This is the body of a hot-swap tray that carries a 720 g drive, 101.6 × 147 × 26.1 mm, in a rack bay; 200,000 are needed a year, at low mass, from a press shop that cannot coin inside a form or offset an uncut wall. With x from the centreline, y from the tray's front face and z from the body's underside, the bay takes 105.9 of width back to y 171.7, and the drive lies on two 0.5 foam pads, stuck to the body's floor, with its base at z 1.3, its right side at x 52.05 and its open connector end at y 170.3. Pins at x −46.4, y 129 (floor) and y 40.2, z 7.65 (right wall) share 45 N, a spring clip outside the left wall reaches in at y 40.2 and 100.2 and needs 1.5 of width, a 6-32 flat-head screw can lock the drive through the right wall at y 141.8, z 7.65, a smaller drive takes M3 screws at (47.6, 156.3), (−14.1, 156.3) and (−14.1, 79.7), and a front block is screwed on at y 22.

Between 101.6 of drive and 105.9 of bay there is room only for sheet, so the pan is one piece of 0.8 mm galvanised steel from a progressive die, bent to an inner radius of 0.8.

The left wall's front half stands in by 1.5 for the clip. Since the dies cannot offset an uncut wall, it is sheared at the step; a sill below runs on unbroken and keeps the wall's foot stiff. Windows 5.4 wide let the clip's legs through, and a finger of the sill behind each leg ends its travel.

Three dimples, 0.5 high, bring the small drive to z 1.3 and sink its screw heads. They are countersunk after forming. Hooks at the rear corners and a front plate fence the large drive in with 0.6 and 0.5 to spare, and leave the connector open. The pin holes are countersunk outside, so that the staked tails lie flush and the pan still slides.

CAD program (FreeCAD, mm):

```python
"""Pan."""

import FreeCAD as App
import Part
from FreeCAD import Vector
from math import cos, radians, tan

LENGTH, WIDTH, HEIGHT = 171.7, 105.9, 28
SIDE = WIDTH / 2
MID = 13.5  # middle height of the front block
T, BEND_R = 0.8, 0.8
BEND_OUT = BEND_R + T
PAD_T = 0.5
DRIVE_W, DRIVE_RIGHT, DRIVE_END = 101.6, 52.05, 170.3
DRIVE_BASE = T + PAD_T
HOLE_Z = DRIVE_BASE + 6.35
REAR_HOLE, MIDDLE_HOLE, FRONT_HOLE = (DRIVE_END - d for d in (28.5, 70.1, 130.1))
BOTTOM_HOLE = (DRIVE_RIGHT - DRIVE_W + 3.18, DRIVE_END - 41.28)
SMALL_HOLE = (47.6, DRIVE_END - 14)  # this one lies in a notch of the right pad
DIMPLES = {SMALL_HOLE: 4.9, **{(SMALL_HOLE[0] - 61.72, DRIVE_END - d): 5.6 for d in (14, 90.6)}}
PAN_FRONT, WALL_H = 22, 15
WALL_Y = (PAN_FRONT + BEND_OUT, LENGTH - BEND_OUT)
FLOOR_END, FLOOR_EAR = 163.6, 47.5
HOOK_X, HOOK_Z, HOOK_R = 48, (9, WALL_H), 1
CORNER_R, SLIT = 0.5, 0.8
PLATE_X, PLATE_TOP = (-26.8, 36.2), 26.5
RIGHT_FLANGE_X, RIGHT_FLANGE_Z = 37.1, (3.5, 20.5)
EAR_NOTCH = (SIDE - BEND_OUT - SLIT, WALL_H + SLIT)  # above the wall that flange is flat, and clears a tilted drive
LEFT_FLANGE_X, LEFT_FLANGE_Z, LEFT_FLANGE_FOOT = -27.7, (1, 17.7), -48.5
INSET, STEP_Z, STEP_ANGLE = 1.5, 3.5, 45  # the left wall's front half stands in for the clip; a tilted drive of 101.85 still passes
PANEL_Z = 5.8  # from here up that half is flat
JOGGLE_Y, JOGGLE_ANGLE = 105.2, 45
PANEL_END = JOGGLE_Y - 0.5  # the wall is sheared in the joggle's crease, so that its halves bend apart
CATCHES = (FRONT_HOLE, MIDDLE_HOLE)
CLIP_Y = sum(CATCHES) / 2
WINDOW_W, WINDOW_TOP = 5.4, 12.2
STEP_Y = (FRONT_HOLE + WINDOW_W / 2, MIDDLE_HOLE - WINDOW_W / 2)
SILL_Z, SILL_END, SILL_NOTCH_Z = 5.3, 108.6, 2.9  # the wall's foot runs on unbroken, slit from the inset part beyond the windows
STOP_W, STOP_Z = WINDOW_W - 2 * SLIT, 8.6  # a finger of the sill behind each leg ends the clip's travel, beyond what a tilted drive needs
WELL_X = (-50.3, -43.3)  # openings under the pad let the clip's feet bend down
LAND_X, LAND_H = (-38.8, -28.7), 0.2  # the feet are welded on raised lands, which keep the welds off the sliding face
NOTCH_HALF, NOTCH_RUN, NOTCH_Z = 24, 2.8, 12.2
SLOT_HALF, SLOT_Z = (20, 25.6), (6.4, 9.8)
SKID_Z = (SLOT_Z[0] + SLIT, SLOT_Z[1] - SLIT)
TAB_W, TAB_TOP, TAB_ROOT = 8.2, 11, 49.5
PEGS = [(27.2, 20.5), (-18, 6.5)]
PEG_HOLE = 1.9
SHEARS = [(39.2, 5.7), (39.2, 18.2), (-29.8, 5.2), (-29.8, 15.6)]
SHEAR_D, SHEAR_H = 1.6, 0.4
PLATE_SCREWS = [(14.4, MID), (-12.6, MID)]
FLANGE_SCREWS = [(42.2, 12.3), (-35, 12.3)]
PLATE_SINK, FLANGE_SINK, PIN_SINK = (4.8, 3.7, 90), (3.9, 2.8, 90), (2.3, 1.5, 90)
LOCK_SINK = (5.4, 4, 100)  # for the tray screw that comes with it: 6-32 x 5/32, 100-degree flat head of 5 to 5.4
SMALL_SINK = (4.5, 3.3, 90)  # in a dimple's recess, it sinks the drive screw that comes with it: M3 x 3.5, sharp-edged flat head of 5 to 5.5
WALL_X, PANEL_X = SIDE - T / 2, -SIDE + INSET + T / 2
FRONT_Y, REAR_Y = PAN_FRONT + T / 2, LENGTH - T / 2
RIGHT_WALL = [(0, T / 2), (WALL_X, T / 2), (WALL_X, WALL_H)]
LEFT_WALL = [(-x, z) for x, z in RIGHT_WALL]
INSET_WALL = [*LEFT_WALL[:2], (-WALL_X, STEP_Z), (PANEL_X, STEP_Z + INSET / tan(radians(STEP_ANGLE))), (PANEL_X, WALL_H)]
JOGGLE = [(-WALL_X, SILL_END), (-WALL_X, JOGGLE_Y + INSET / tan(radians(JOGGLE_ANGLE))), (PANEL_X, JOGGLE_Y)]
FRONT_PLATE = [(FLOOR_END, T / 2), (FRONT_Y, T / 2), (FRONT_Y, PLATE_TOP)]
RIGHT_FLANGE = [(WALL_X, WALL_Y[0] + SLIT), (WALL_X, FRONT_Y), (RIGHT_FLANGE_X, FRONT_Y)]
LEFT_FLANGE = [(PANEL_X, WALL_Y[0] + SLIT), (PANEL_X, FRONT_Y), (LEFT_FLANGE_X, FRONT_Y)]
SKID = [(PANEL_X, SLOT_HALF[1] + T), (PANEL_X, SLOT_HALF[1] - BEND_OUT), (-SIDE, SLOT_HALF[1] - BEND_OUT)]  # y from the clip's middle
HOOK = [(WALL_X, FLOOR_END), (WALL_X, REAR_Y), (HOOK_X, REAR_Y)]
LEG_W = 5


def across(y):
    """A plane drawn in x and z, that looks toward the tray's front."""
    return App.Placement(Vector(0, y, 0), App.Rotation(Vector(1, 0, 0), 90))


def upright(x):
    """A plane drawn in y and z, that looks to the right."""
    return App.Placement(Vector(x, 0, 0), App.Rotation(Vector(1, 1, 1), 120))


def level(z):
    """A plane drawn in x and y, that looks up."""
    return App.Placement(Vector(0, 0, z), App.Rotation())


def about(middle, width):
    return middle - width / 2, middle + width / 2


def span(plane, u, v, depth, corner=0):
    """A rectangular plate between two pairs of limits."""
    plate = Part.makeBox(
        abs(u[1] - u[0]), abs(v[1] - v[0]), abs(depth),
        Vector(min(u), min(v), min(0, depth)),
    )
    if corner:
        upright_edges = [e for e in plate.Edges if abs(e.tangentAt(e.FirstParameter).z) > 0.9]
        plate = plate.makeFillet(corner, upright_edges)
    plate.Placement = plane
    return plate


def bent(plane, line, depth, corner=0):
    """A bent sheet, from the middle line of its section."""
    radius = BEND_R + T / 2
    section, ends = [], []
    for way in line, line[::-1]:  # along one face of the sheet, and back along the other
        points = [Vector(*p) for p in way]
        runs = [(b - a).normalize() for a, b in zip(points, points[1:])]
        sides = [Vector(-run.y, run.x, 0) * (T / 2) for run in runs]
        start, end = points[0] + sides[0], points[-1] + sides[-1]
        ends += [start, end]
        for i, bend in enumerate(points[1:-1]):
            half = runs[i].getAngle(runs[i + 1]) / 2
            reach = radius * tan(half)
            inward = (runs[i + 1] - runs[i]).normalize()
            center = bend + inward * (radius / cos(half))
            a = bend - runs[i] * reach + sides[i]
            b = bend + runs[i + 1] * reach + sides[i + 1]
            middle = center - inward * (a - center).Length
            section += [Part.LineSegment(start, a), Part.Arc(a, middle, b)]
            start = b
        section.append(Part.LineSegment(start, end))
    section += [Part.LineSegment(ends[1], ends[2]), Part.LineSegment(ends[3], ends[0])]
    edges = Part.sortEdges([s.toShape() for s in section])[0]
    sheet = Part.Face(Part.Wire(edges)).extrude(Vector(0, 0, depth))
    if corner:  # at the end of the line
        tip = Vector(*line[-1])
        tip_edges = [
            e for e in sheet.Edges
            if abs(e.CenterOfMass.x - tip.x) < 1e-5 and abs(e.CenterOfMass.y - tip.y) < 1e-5
        ]
        sheet = sheet.makeFillet(corner, tip_edges)
    sheet.Placement = plane
    return sheet


def flange(line, z, corner):
    """A tab bent from a side wall, with round corners."""
    return bent(level(z[0]), line, z[1] - z[0], corner)


def sink(body, places, way, size):
    """Countersunk holes through the pan's sheet."""
    mouth, hole, cone = size
    for place in places:
        body = body.cut(Part.makeCylinder(hole / 2, T, place, way))
        body = body.cut(Part.makeCone(mouth / 2, 0, mouth / 2 / tan(radians(cone / 2)), place, way))
    return body


floor = level(0)
panel = upright(-SIDE + INSET)

# Floor and side walls
pan = bent(across(WALL_Y[0]), RIGHT_WALL, WALL_Y[0] - WALL_Y[1])
pan = pan.fuse(bent(across(WALL_Y[0]), LEFT_WALL, WALL_Y[0] - WALL_Y[1]))
pan = pan.cut(span(floor, (-FLOOR_EAR, FLOOR_EAR), (FLOOR_END, LENGTH + HOOK_R), T, HOOK_R))
for y in CATCHES:
    pan = pan.cut(span(floor, WELL_X, about(y, WINDOW_W), T, CORNER_R))

# The left wall's front half: a sill with the clip's stops, and the joggle behind it
left = upright(-SIDE)
opening = span(left, (0, SILL_END), (SILL_Z, HEIGHT), T).fuse(span(left, CATCHES, (SILL_NOTCH_Z, HEIGHT), T))
for y in CATCHES:
    opening = opening.cut(span(left, about(y, STOP_W), (0, STOP_Z), T, CORNER_R))
pan = pan.cut(opening.removeSplitter())
pan = pan.fuse(bent(level(SILL_Z + SLIT), JOGGLE, WALL_H - SILL_Z - SLIT))

# Its inset panel: windows for the clip's legs, slots and finger notch
pan = pan.fuse(bent(across(STEP_Y[0]), INSET_WALL, STEP_Y[0] - STEP_Y[1]))
pan = pan.fuse(span(panel, (WALL_Y[0], PANEL_END), (PANEL_Z, WALL_H), T))
for y in CATCHES:
    pan = pan.cut(span(panel, about(y, WINDOW_W), (STEP_Z, WINDOW_TOP), T, CORNER_R))
for s in 1, -1:
    pan = pan.cut(span(panel, [CLIP_Y + s * y for y in SLOT_HALF], SLOT_Z, T, CORNER_R))
notch = [
    Vector(-SIDE + INSET, y, z)
    for y, z in (
        (CLIP_Y - NOTCH_HALF, WALL_H),
        (CLIP_Y + NOTCH_RUN - NOTCH_HALF, NOTCH_Z),
        (CLIP_Y + NOTCH_HALF - NOTCH_RUN, NOTCH_Z),
        (CLIP_Y + NOTCH_HALF, WALL_H),
    )
]
pan = pan.cut(Part.Face(Part.makePolygon(notch + notch[:1])).extrude(Vector(T, 0, 0)))
for s in 1, -1:  # skids, which pass through the clip and keep the bay's wall off it
    pan = pan.fuse(flange([(x, CLIP_Y + s * y) for x, y in SKID], SKID_Z, CORNER_R))

# Right wall: the tab that carries the pin is slit free on three sides
root = upright(TAB_ROOT)
slit = span(root, about(FRONT_HOLE, TAB_W + 2 * SLIT), (-2 * SLIT - CORNER_R, TAB_TOP + SLIT), SIDE - TAB_ROOT, CORNER_R + SLIT)
slit = slit.cut(span(root, about(FRONT_HOLE, TAB_W), (-HEIGHT, TAB_TOP), SIDE - TAB_ROOT, CORNER_R))
pan = pan.cut(slit)

# Rear hooks, front flanges and front plate
for s in 1, -1:
    pan = pan.fuse(flange([(s * x, y) for x, y in HOOK], HOOK_Z, HOOK_R))
pan = pan.fuse(flange(RIGHT_FLANGE, (RIGHT_FLANGE_Z[0], WALL_H), CORNER_R))
pan = pan.fuse(flange(LEFT_FLANGE, (PANEL_Z, LEFT_FLANGE_Z[1]), CORNER_R))
front = across(PAN_FRONT)
ears = span(front, (RIGHT_FLANGE_X, EAR_NOTCH[0]), RIGHT_FLANGE_Z, -T, CORNER_R).fuse(
    span(front, (RIGHT_FLANGE_X, SIDE), (EAR_NOTCH[1], RIGHT_FLANGE_Z[1]), -T, CORNER_R)
).removeSplitter()
pan = pan.fuse(span(front, (LEFT_FLANGE_FOOT, LEFT_FLANGE_X), LEFT_FLANGE_Z, -T, CORNER_R)).fuse(ears)
pan = pan.cut(span(across(WALL_Y[0]), (-SIDE, SIDE), (WALL_H, HEIGHT), -SLIT))
pan = pan.fuse(bent(upright(PLATE_X[0]), FRONT_PLATE, PLATE_X[1] - PLATE_X[0], CORNER_R))
pan = pan.removeSplitter()

# Lands for the clip's feet, and dimples for a 2.5-inch drive
for y in CATCHES:
    land = span(
        level(-T / 2),
        (LAND_X[0] - LAND_H, LAND_X[1] + LAND_H),
        about(y, LEG_W + 2 * LAND_H),
        T / 2 + LAND_H,
        CORNER_R + LAND_H,
    )
    top_face = max(land.Faces, key=lambda f: f.CenterOfMass.z)
    land = land.makeChamfer(LAND_H, top_face.Edges)
    pan = pan.fuse(land.translated(Vector(0, 0, T))).cut(land)
for place, top in DIMPLES.items():
    dimple = Part.makeCone(top / 2 + PAD_T, top / 2, PAD_T, Vector(*place, 0))
    pan = pan.fuse(dimple.translated(Vector(0, 0, T))).cut(dimple)

# Half-sheared pegs, and holes
forward, up, inward = Vector(0, -1, 0), Vector(0, 0, 1), Vector(-1, 0, 0)
for x, z in SHEARS:
    pan = pan.fuse(Part.makeCylinder(SHEAR_D / 2, SHEAR_H, Vector(x, PAN_FRONT, z), forward))
    pan = pan.cut(Part.makeCylinder(SHEAR_D / 2, SHEAR_H, Vector(x, PAN_FRONT + T, z), forward))
for x, z in PEGS:
    pan = pan.cut(Part.makeCylinder(PEG_HOLE / 2, T, Vector(x, PAN_FRONT + T, z), forward))
pan = sink(pan, [Vector(x, PAN_FRONT + T, z) for x, z in PLATE_SCREWS], forward, PLATE_SINK)
pan = sink(pan, [Vector(x, PAN_FRONT + T, z) for x, z in FLANGE_SCREWS], forward, FLANGE_SINK)
pan = sink(pan, [Vector(*BOTTOM_HOLE, 0)], up, PIN_SINK)
pan = sink(pan, [Vector(*p, PAD_T) for p in DIMPLES], up, SMALL_SINK)
pan = sink(pan, [Vector(SIDE, FRONT_HOLE, HOLE_Z)], inward, PIN_SINK)
pan = sink(pan, [Vector(SIDE, REAR_HOLE, HOLE_Z)], inward, LOCK_SINK)

result = pan.removeSplitter()
Part.show(result)
```
